A cleaning robot is pulled by two wheels on one axle, which swivels endlessly under its nose. This is the upper half of the swivelling housing. Datum: where axle (along y) and swivel axis (z) cross.

- Pivot: fixed acetal spigot, 8.5 mm across at z = 18.6, tapering by 0.6° a side to its end at 9.2.
- Ceiling that rests on the housing: flat, z = 17.
- Two mitre gears, on z and on y: up to 8.5 mm radius, backs 9 mm from the datum.
- Axle: 3.5 mm steel, put in from below with its gear already on.
- Wheel hubs face inward at y = ±11.7.
- Cap from below, meeting at z = 0: 2.6 mm tapping screws at (±15.5, 0), 2 mm dowels at (−15.5, 7) and (15.5, −7).
- Well: 57 mm across.
- 4 N upright, 2 N sideways at the floor, 16 mm below the axle; 117 rpm; greased.
- 100,000 a year.

Gear and axle come in from below as one unit, so I part the housing on the axle and give this half the upper halves of both axle bearings, 3.7 mm across. They end at y = ±11.4, 0.3 mm short of the wheel hubs.

The gear room is 18.6 mm square and 9.2 mm high, which clears the gears by 0.2 mm or more. A sleeve above it turns on the spigot. Moulded nylon runs well on acetal, so no bush is needed.

The side load gives about 2 × 29 = 58 N·mm at the sleeve. Over its 7.7 mm length that is some 8 N at each end, little for this bearing. At the top the sleeve narrows from 12.5 to 10.6 mm. The nose then rests on a small ring, and friction there acts on a short lever and hardly resists the swivel.

Ribs tie the 9.5 mm screw bosses to the gear room.

The part in FreeCAD (millimetres):

```python
"""Turret."""

import math
import FreeCAD as App
import Part
from FreeCAD import Vector

DRAFT = 1  # degrees
FINE_DRAFT = 0.6  # on cores, posts and journals
WALL = 1.5  # of the small mouldings
BOSS_D = 5.8
PILOT_D = 2
BOSS_H = 9.5
PLAY, CLOSE_PLAY = 0.2, 0.15  # of moulded plain bearings, and of the cap's dowels in their holes
LEAD = 0.3  # chamfer on shafts and at the mouths of holes
WHEEL_D = 32
WHEEL_W = 8.6
MITRE_SHAFT_D = 3.5
TRACK = 32  # of the driven wheels
WELL_Z = 33
TURRET_ROOM, TURRET_WALL, TURRET_ROOM_H = (18.6, 18.6, 1.5), 1.8, 9.2
TURRET_SCREWS, TURRET_DOWELS = [(-15.5, 0), (15.5, 0)], [(-15.5, 7), (15.5, -7)]
TURRET_FLANGE = (39, 22.2, 3)
DOWEL_D = 2
SPIGOT_D, SLEEVE_D = 8.5, 12.5  # the turret's plain bearing, good for 70 N at the tyres
THRUST_D = 10.6  # the sleeve narrows to this where it carries the nose


def polar(radius, angle, centre=(0, 0)):
    return centre[0] + radius * math.cos(math.radians(angle)), centre[1] + radius * math.sin(math.radians(angle))


def slope(height, angle=DRAFT):
    return height * math.tan(math.radians(angle))


ORIGIN = [(0, 0)]
AXLE_Z = WHEEL_D / 2


def rounded(size, z=0, grow=0):
    """Wire of a rectangle (length, width, corner radius) at the height z, offset outward by grow."""
    x, y, r = size[0] / 2 - size[2], size[1] / 2 - size[2], size[2] + grow
    arcs = []
    for centre, start in (((x, y), 0), ((-x, y), 90), ((-x, -y), 180), ((x, -y), 270)):
        arcs.append(Part.Arc(*[Vector(*polar(r, start + turn, centre), z) for turn in (0, 45, 90)]))
    edges = []
    for arc, following in zip(arcs, arcs[1:] + arcs[:1]):
        edges += [arc.toShape(), Part.LineSegment(arc.EndPoint, following.StartPoint).toShape()]
    return Part.Wire(edges)


def drafted(size, height, grow=0):
    """Rounded block that has its full size at the height 0 and narrows upward."""
    return Part.makeLoft([rounded(size, 0, grow), rounded(size, height, grow - slope(height))], True, True)


def boss_outline(z):
    """Wire of a tall boss with a rib along +x, as the draft leaves it at the height z."""
    inset = slope(z)
    r, side, end = BOSS_D / 2 - inset, WALL / 2 - inset, BOSS_D - inset
    a = math.degrees(math.asin(WALL / BOSS_D))  # where the rib meets the boss
    left, right = polar(BOSS_D / 2, a), polar(BOSS_D / 2, -a)

    rib_left, rib_right = Vector(left[0], side, z), Vector(right[0], -side, z)
    end_left, end_right = Vector(end, side, z), Vector(end, -side, z)
    boss_left, boss_right = Vector(*polar(r, a), z), Vector(*polar(r, -a), z)
    curves = [
        Part.LineSegment(end_right, end_left),
        Part.LineSegment(end_left, rib_left),
        Part.Arc(rib_left, Vector(*polar(inset, 225 + a / 2, left), z), boss_left),
        Part.Arc(boss_left, Vector(-r, 0, z), boss_right),
        Part.Arc(boss_right, Vector(*polar(inset, 135 - a / 2, right), z), rib_right),
        Part.LineSegment(rib_right, end_right),
    ]
    return Part.Wire([curve.toShape() for curve in curves])


def ribbed_boss(x, y, way):
    """Tall boss that a rib ties to a wall; its foot starts inside the flange."""
    boss = Part.makeLoft([boss_outline(TURRET_WALL / 2), boss_outline(BOSS_H)], True, True)
    return boss.rotated(Vector(0, 0, 0), Vector(0, 0, 1), way).translated(Vector(x, y, 0))


def turned(profile, places=ORIGIN):
    """Revolves a profile of (radius, height) about an upright axis at each place."""
    points = [Vector(r, 0, z) for r, z in profile]
    face = Part.Face(Part.makePolygon(points + points[:1]))
    solid = face.revolve(Vector(0, 0, 0), Vector(0, 0, 1), 360)
    return [solid.translated(Vector(x, y, 0)) for x, y in places]


def pegs(places, d, root, tip, draft=DRAFT):
    """Round posts or cores that are d across at the height root."""
    return turned([(0, root), (d / 2, root), (d / 2 - slope(abs(tip - root), draft), tip), (0, tip)], places)


def holes(places, d, mouth, end, lead):
    """Plain holes from the height mouth, where they have a lead-in, to the height end."""
    entry = [(d / 2 + lead, mouth), (d / 2, mouth + math.copysign(lead, end - mouth))]
    return turned([(0, mouth), *entry, (d / 2, end), (0, end)], places)


def cored(places, d, mouth, end):
    """Deep holes with a lead-in, which narrow to d at the height end."""
    r = d / 2 + slope(abs(end - mouth) - LEAD, FINE_DRAFT)
    return turned([(0, mouth), (r + LEAD, mouth), (r, mouth + math.copysign(LEAD, end - mouth)), (d / 2, end), (0, end)], places)


def axle(d, length):
    """Cylinder along y, centred on the origin."""
    return Part.makeCylinder(d / 2, length, Vector(0, -length / 2, 0), Vector(0, 1, 0))


def turret_half():
    """Upper half of the box round the mitre gears, with the axle's bearings."""
    bearings = axle(6, TRACK - WHEEL_W - 0.6).common(Part.makeBox(40, 40, 20, Vector(-20, -20, 0)))
    return bearings.fuse(drafted(TURRET_ROOM, TURRET_ROOM_H + TURRET_WALL, TURRET_WALL)).removeSplitter()


def turret_room():
    return [drafted(TURRET_ROOM, TURRET_ROOM_H), axle(MITRE_SHAFT_D + PLAY, TRACK - WHEEL_W)]


top = WELL_Z - AXLE_Z - 0.05

turret = turret_half()
solids = [Part.Face(rounded(TURRET_FLANGE)).extrude(Vector(0, 0, TURRET_WALL))]
for (x, y), way in zip(TURRET_SCREWS, (0, 180)):
    solids.append(ribbed_boss(x, y, way))
solids += turned([(0, TURRET_ROOM_H), (SLEEVE_D / 2, TURRET_ROOM_H), (SLEEVE_D / 2 - 0.1, top - 1.2), (THRUST_D / 2, top), (0, top)])
for solid in solids:
    turret = turret.fuse(solid).removeSplitter()

cuts = turret_room()
cuts += pegs(ORIGIN, SPIGOT_D + PLAY, top, TURRET_ROOM_H, FINE_DRAFT)
cuts += holes(ORIGIN, SPIGOT_D, top, top - 1, 0.4)
cuts += cored(TURRET_SCREWS, PILOT_D, 0, BOSS_H)
cuts += holes(TURRET_DOWELS, DOWEL_D + CLOSE_PLAY, 0, TURRET_WALL, LEAD)
for solid in cuts:
    turret = turret.cut(solid)

result = turret.removeSplitter()
Part.show(result)
```
